In the tail cone of a small electric aircraft, this part carries the pusher motor, a 42 mm outrunner with four M3 threads on a 25 mm circle, at 45 degrees to the horizontal. Its foot is 38 mm across, and an 8 mm collar on its shaft stands 0.9 mm out of the foot towards this part. All positions count from the motor's axis. The plastic tail shell has six sleeved holes for radial M3 x 8 screws, at 27 degrees up, 2 down and 48 down on each side. The sleeves are 3 mm long and end 27 mm from the axis. Behind each hole is a small shoulder that begins 24.5 mm out, its face 3 mm behind the hole's centre. The motor gives up to 0.8 N m and about 40 N of thrust. Its cooling air and three 4 mm leads have to pass this part, the leads at the top. The need is 60 a year.

Loads are small here; air and heat decide the shape. A full disc would choke the tail, so I cut a spider: a 32 mm hub and six arms 8 mm wide that end at 27 mm radius. Roughly 900 mm² stays open between them, with the widest gap at the top for the leads. The motor's foot reaches 3 mm beyond the hub and covers about 180 mm² of that, so about 700 mm² is left for air and leads. The narrow sliver between the upper two arms on each side is left solid.

It is 6 mm aluminium, laser-cut, which also draws heat from the motor's foot. The thickness comes from the rim: each arm's end is tapped M3, and 6 mm leaves 1.5 mm of metal on both sides of the thread. The screw reaches 5 mm into it. Since the sleeve ends on the arm, the joint clamps metal on metal and the plastic can't creep. The arms rest on the shoulders, which place the plate while the screws go in.

The model, in build123d:

```python
"""Firewall. A spider: cooling air and the motor's leads pass between its arms.

The plate is drawn flat: z runs forward along the motor's axis from the face that the motor sits on, and y is up.
FIREWALL_WAYS alone is written as in the aircraft, with x forward and z up.
"""

import math
from build123d import *

SIDES = (1, -1)  # left, right
M3_CLEAR = 3.4
FIREWALL_T = 6
FIREWALL_R = 27
FIREWALL_HUB = 16
FIREWALL_ANGLES = (27, -2, -48)
RIM_THREAD = 6  # depth of the M3 threads in the arms' ends
MOTOR_PCD = 25


def circle_of(pcd, count, start=0):
    return [(pcd / 2 * math.cos(a), pcd / 2 * math.sin(a)) for a in (math.radians(start + 360 * k / count) for k in range(count))]


FIREWALL_WAYS = [Vector(0, side * math.cos(math.radians(a)), math.sin(math.radians(a))) for side in SIDES for a in FIREWALL_ANGLES]

with BuildPart() as firewall:
    with BuildSketch() as plate:
        Circle(FIREWALL_HUB)
        for side in SIDES:
            ways = [Vector(way.Y, way.Z) for way in FIREWALL_WAYS if way.Y * side > 0]
            with Locations(*(Rot(0, 0, math.degrees(math.atan2(way.Y, way.X))) for way in ways)):
                Rectangle(40, 8, align=(Align.MIN, Align.CENTER))
            Polygon((0, 0), *(way * 40 for way in ways[:2][::-side]), align=None)
        Circle(FIREWALL_R, mode=Mode.INTERSECT)
        fillet(plate.vertices().filter_by(lambda v: abs(v.Y) > 0.1), 1)
        Circle(5, mode=Mode.SUBTRACT)
        with Locations(*circle_of(MOTOR_PCD, 4, 45)):
            Circle(M3_CLEAR / 2, mode=Mode.SUBTRACT)
    extrude(amount=FIREWALL_T)
    with Locations(*(Plane(Vector(way.Y, way.Z, 0) * FIREWALL_R + Vector(0, 0, FIREWALL_T / 2), z_dir=(way.Y, way.Z, 0)) for way in FIREWALL_WAYS)):
        Hole(1.5, RIM_THREAD)
        Hole(1.25, RIM_THREAD + 1.5)

result = firewall.part
```
